At the end of each folding arm a crossbar holds one corner of a thin film that shields a satellite; its share of the film is 15 g. Please design that crossbar. Origin: on its front face, midway between its two pivots; u across, v up, n outward.

Two links turn in front on 4 mm journals at (±32.5, 0), 49° open to 8° folded. Each is a channel 5.5 wide inside, open at the back, and needs a stop at both ends. One spring hooks in at (-28, 1.6); the other presses on a 2 mm pin at (15.6, 2.7). Behind the bar each journal carries a 6 mm drum that reaches n = -5.4, and a cord crosses between the two.

The film is laced on behind the bar, about n = -10. A damper's lanyard arrives from below at u = -5.2, n = -5.8, pulling 0.8 N. A launch tie passes at u = 4.2, n = -5.8 and draws the bar inward with 35 N. The bar then rests in grooves of two posts, with floors along n = 27.4 - |u|, centred at v = 4.35 and -4.75 and 1.3 and 2.1 wide. The posts' heads begin at |u| = 27.5 and reach n = -7.0. The next arm begins at |u| = 47.4 + n. Eight a year.

Film, lanyard and launch tie all attach behind the bar, so its upper edge becomes a flange that reaches backward. It is 1.2 thick and 8 deep over the middle 54 mm, with a 1.6 hole each for lanyard and tie. A tab in the middle carries the film's eye at n = -10. Toward the ends the flange is cut back to 6.7.

The rest is a 2 mm web, 74 wide, with a 2 mm rib along its lower edge. The launch tie is the worst load: 35 N near the middle of a 70 mm span bends the bar with about 600 N mm. Through the tie's hole that makes under 40 MPa, little for 7075-T6. But the tie is a taut nylon line that bends over the rim of this hole, and a sharp rim could cut it during launch. So both rims are rounded to 0.4 and polished.

Flange and rib run on at both ends as teeth, sloped at 45° to lie on the groove floors. Pads 3 thick carry the journals. A 2 mm pin, 5.0 from each pivot, meets one side of the link's channel when open and the other when folded.

It is milled from the back, then the face. The three holes in flange and tab are drilled from the upper edge, in a third setting. Abrasive cord, drawn through the tie's hole by hand, then rounds and polishes its rims.

The part in FreeCAD (millimetres):

```python
"""Tip bar."""

import FreeCAD as App
import Part
from FreeCAD import Vector
from math import radians, sin, sqrt

DOWEL_D = 2
POST_AT = 36
POST_DEEP = 8
SEAT_DEEP = 2
ROOT_Y = 43
BAR_FACE, BAR_WEB, BAR_DEEP, RIB, RIB_CLEAR = 4.4, 2, 4.5, 2, 3.75
PIVOT_PAD = 3
PIVOT_PAD_U = 25.5
LACING_D = 1.6
TIP_BAR_W, FLANGE_T, FLANGE_DEEP, TIP_TAB = 74, 1.2, 8, (14, 4)
FLANGE_W, FLANGE_END_DEEP = 54, 6.7  # the flange's ends are cut back for the posts' heads
TOOTH_U, TOOTH_LAND = 33.5, 0.3  # a tooth at each corner of the bar
SPOOL_CORE = 10
LANYARD_D = 0.3
LANYARD_R = (SPOOL_CORE + LANYARD_D) / 2
FLANGE_HOLE_N = -5.8
TIE_RIM_R = 0.4  # the launch tie bends over its hole's rims, which are rounded and polished so as not to cut it
UPPER_U = 32.5
OPEN = 49
FOLDED = 8
CHANNEL_W = 5.5
JOURNAL_D = 4
STOP_R = (CHANNEL_W - DOWEL_D) / 2 / sin(radians(OPEN - FOLDED) / 2)
ARM_LINE_U = (-2, 4.2)
TEETH = [(RIB_CLEAR, FLANGE_T), (-RIB_CLEAR - RIB, RIB)]  # lower face and thickness
TOOTH_FOOT = 2 * POST_AT + (POST_DEEP / 2 - SEAT_DEEP) * sqrt(2) - ROOT_Y - BAR_FACE  # where the plane of the seats' floors meets a bar's face
INNER_LINKS = {"G": (UPPER_U, 0, 180 + OPEN)}
OUTER_LINKS = {"H": (-UPPER_U, 0, -OPEN)}
LINKS = {**INNER_LINKS, **OUTER_LINKS}
ARM_WIRE_D = 0.6
ARM_COIL_R = 3.4
ARM_WRAP = 1255
ARM_LEG_SLANT = 18.5
ARM_LEGS = (3.5, 2.45)
HOOK_HOLE = 1.6
ARM_COIL_START = ARM_LEG_SLANT - 90 - ARM_WRAP
ANCHOR_SLANT = 7
ANCHOR_AT = 16.5
LEAD_IN = 0.3


def move(u, v):
    return App.Placement(Vector(u, v, 0), App.Rotation())


def turn(angle):
    return App.Placement(Vector(), App.Rotation(Vector(0, 0, 1), angle))


def hole(place, d):
    """A cutter through the web and the pads."""
    return Part.makeCylinder(d / 2, PIVOT_PAD + 2, place.Base + Vector(0, 0, -PIVOT_PAD - 1))


def lead_in(place, d):
    r = d / 2 + LEAD_IN
    return Part.makeCone(r, 0, r, place.Base + Vector(0, 0, -PIVOT_PAD))


def pivot(link):
    """A link's place on its bar's face, x along the link."""
    u, v, heading = LINKS[link]
    return move(u, v) * turn(heading)


def stop_pin_place(link):
    """Half way between the link's open and folded headings; inner links fold clockwise, outer ones the other way."""
    return pivot(link) * turn((OPEN - FOLDED) / 2 * (-1 if link in INNER_LINKS else 1)) * move(STOP_R, 0)


def hook_place(start, leg):
    """From a pivot: the spring's hook hangs over the rim of this hole."""
    return turn(start) * move(ARM_COIL_R, 0.15 - leg)


def anchor_place(link):
    """Clear of the folded link."""
    return pivot(link) * turn(ANCHOR_SLANT - OPEN) * move(ANCHOR_AT, -ARM_COIL_R - (ARM_WIRE_D + DOWEL_D) / 2)


def pivot_holes():
    """The holes for the links' journals, stop pins and springs."""
    holes = []
    for link in LINKS:
        holes += [hole(pivot(link), JOURNAL_D), lead_in(pivot(link), JOURNAL_D)]
        holes.append(hole(stop_pin_place(link), DOWEL_D))
        if link in INNER_LINKS:
            holes.append(hole(anchor_place(link), DOWEL_D))
        else:
            holes.append(hole(pivot(link) * hook_place(ARM_COIL_START, ARM_LEGS[0]), HOOK_HOLE))
    return holes


def strip(width, v0, v1, deep, u=0):
    """A length of a bar's section, back from its face at z = 0."""
    return Part.makeBox(width, v1 - v0, deep, Vector(u - width / 2, v0, -deep))


def tooth_outline(width):
    """In (u, n): the inner slope lies on a seat's floor. This bar ends short of the next arm, so its teeth need no outer slope."""
    land = width / 2
    n = TOOTH_FOOT - land + TOOTH_LAND
    return [(TOOTH_U, 0), (TOOTH_U, TOOTH_FOOT - TOOTH_U), (land - TOOTH_LAND, n), (land, n), (land, 0)]


def plate(outline, v, thick):
    """An outline in (u, n), extruded along y from v."""
    points = [Vector(u, v, n) for u, n in outline]
    return Part.Face(Part.makePolygon(points + points[:1])).extrude(Vector(0, thick, 0))


def teeth(width):
    pairs = []
    for v, thick in TEETH:
        tooth = plate(tooth_outline(width), v, thick)
        pairs += [tooth, tooth.mirror(Vector(), Vector(1, 0, 0))]
    return pairs


def flange_hole(u, n):
    return Part.makeCylinder(LACING_D / 2, FLANGE_T + 1, Vector(u, RIB_CLEAR - 0.5, n), Vector(0, 1, 0))


pad_w = TIP_BAR_W / 2 - PIVOT_PAD_U
pad_u = (TIP_BAR_W / 2 + PIVOT_PAD_U) / 2

bar = strip(TIP_BAR_W, -RIB_CLEAR, RIB_CLEAR, BAR_WEB).multiFuse([
    strip(TIP_BAR_W, -RIB_CLEAR - RIB, -RIB_CLEAR, BAR_DEEP),
    strip(TIP_BAR_W, RIB_CLEAR, RIB_CLEAR + FLANGE_T, FLANGE_END_DEEP),
    strip(FLANGE_W, RIB_CLEAR, RIB_CLEAR + FLANGE_T, FLANGE_DEEP),
    *teeth(TIP_BAR_W),
    strip(pad_w, -RIB_CLEAR, RIB_CLEAR, PIVOT_PAD, -pad_u),
    strip(pad_w, -RIB_CLEAR, RIB_CLEAR, PIVOT_PAD, pad_u),
]).removeSplitter()

cutters = pivot_holes()
cutters.append(hole(move(0, 0), LACING_D))
cutters += [flange_hole(-LANYARD_R, FLANGE_HOLE_N), flange_hole(ARM_LINE_U[1], FLANGE_HOLE_N)]  # for the lanyard and the launch tie
for cutter in cutters:
    bar = bar.cut(cutter)

tie_rims = [e for e in bar.Edges if isinstance(e.Curve, Part.Circle)
            and abs(e.Curve.Center.x - ARM_LINE_U[1]) < 0.01
            and abs(e.Curve.Center.z - FLANGE_HOLE_N) < 0.01]
bar = bar.makeFillet(TIE_RIM_R, tie_rims)

# the shield is laced to this eye
tab_w, tab_deep = TIP_TAB
tab = plate([(-tab_w / 2, -FLANGE_DEEP), (tab_w / 2, -FLANGE_DEEP),
             (tab_w / 2 - tab_deep, -FLANGE_DEEP - tab_deep), (-tab_w / 2 + tab_deep, -FLANGE_DEEP - tab_deep)],
            RIB_CLEAR, FLANGE_T)
tab = tab.cut(flange_hole(0, -FLANGE_DEEP - tab_deep / 2))

result = bar.fuse(tab).removeSplitter()
Part.show(result)
```
